Design the insulating layer under a flat 220 V heating element in a hot plate. Below it come a soft pad and an earthed steel pan. Positions are in mm from the plate's centre.

- Element: 110 across and up to 300 °C. Its terminal block, 40 x 9 with round ends, hangs down through the layer at (0, -36).
- No other firm layer keeps the element from turning, so this one must.
- Four metal spacers, 8 across, pass through at (±28, ±28), and a 3 mm earth stud at (14, 48). The element has 17.4 mm openings round all five, and its live parts must stay 3 mm from the spacers.
- The stack lies in a skirt of 122.4 bore.
- Stirring magnets act through the stack, so it must be thin.
- 4,000 a year.

Mica insulates at 300 °C in a sheet only 0.5 mm thick, so it costs the magnets little distance. A steel-rule die cuts the disc and all its openings in one stroke.

The disc is 121 mm across. That fits the skirt with 0.7 mm all round and reaches 5.5 mm past the element's edge. Its five round holes are 8.4 mm. Four of them fit the spacers closely and so locate the disc. Round each hole the mica extends 4.5 mm beyond the edge of the element's opening.

The slot for the terminal block does the locating. It is 41 x 9.3 mm, only 0.3 mm wider than the block. Along the block's 31 mm of straight side that allows 0.3 / 31 = 0.01 rad of turn either way, or 70 x 0.01 = 0.7 mm at the farthest spacers. Lengthwise the element can shift 0.5 mm in the slot and 0.2 mm with the disc. Its live parts then still keep 8.7 - 4 - 1.4 = 3.3 mm from a spacer.

The part in build123d (millimetres):

```python
"""Lower mica."""

from build123d import *

CUT = Mode.SUBTRACT
PACK_D = 121
MICA_T = 0.5
PACK_SPACER_D = 8
PACK_STUDS = [(x, y) for x in (-28, 28) for y in (28, -28)]
PLATE_EARTH = (14, 48)
MICA_HOLE = PACK_SPACER_D + 0.4
BLOCK_Y = -36
BLOCK = (40, 9)
BLOCK_HOLE = (BLOCK[0] + 1, BLOCK[1] + 0.3)  # its sides keep the element from turning
thickness = MICA_T
stud_hole = MICA_HOLE
slot = BLOCK_HOLE

with BuildPart() as part:
    with BuildSketch():
        Circle(PACK_D / 2)
        with Locations(*PACK_STUDS, PLATE_EARTH):
            Circle(stud_hole / 2, mode=CUT)
        if slot:
            with Locations((0, BLOCK_Y)):
                SlotOverall(*slot, mode=CUT)
    extrude(amount=thickness)

result = part.part
```
